A crawler's battery box is held down by two long bolts that are tightened from above, through its closed lid. Each bolt needs a guide and a seat for its head. Heights are from the upper face of the box's floor.

1. The bolt is an M6 × 70 socket-head screw. It passes the 1.5 mm stainless floor and enters a tapped block 10 mm thick right below.
2. The underside of the lid is at 104.5 mm. With the box taken off the car, the bolt must stay captive under the lid.
3. A 3 mm stainless web stands beside the bolt, from 4.5 to 54.5 mm high, its near face 5 mm from the bolt's axis. It brings in the lifting force.
4. The car is lifted by the box: up to 450 N at each bolt.
5. Battery fumes and damp.
6. 120 a year.

The lift comes in through the web and has to reach the bolt's head. A plain tube round the bolt does this: the web is welded along its side and the head sits on its end. It is 304, like the floor and web it is welded to, and is sawn from stock tube.

The outside is 10 mm, so that the tube touches the web. The 7 mm bore lets an M6 bolt pass freely. The wall's section is 40 mm², and 450 N gives 11 MPa before the bolt's own tension.

The length is 60 mm. With 1.5 mm of floor, 8.5 mm of the bolt is left to enter the 10 mm block. The head's top is then at 66 mm, and the bolt can rise 38.5 mm before it meets the lid. That frees it from the block, but 70 mm would be needed to leave the floor and tube, so it stays captive.

The model, in FreeCAD:

```python
"""Tie sleeve."""

import FreeCAD as App
import Part
from FreeCAD import Vector

TIE_SLEEVE = (7, 10, 60)


def ring(bore, outside, width):
    return Part.makeCylinder(outside / 2, width).cut(Part.makeCylinder(bore / 2, width))


result = ring(*TIE_SLEEVE)
Part.show(result)
```
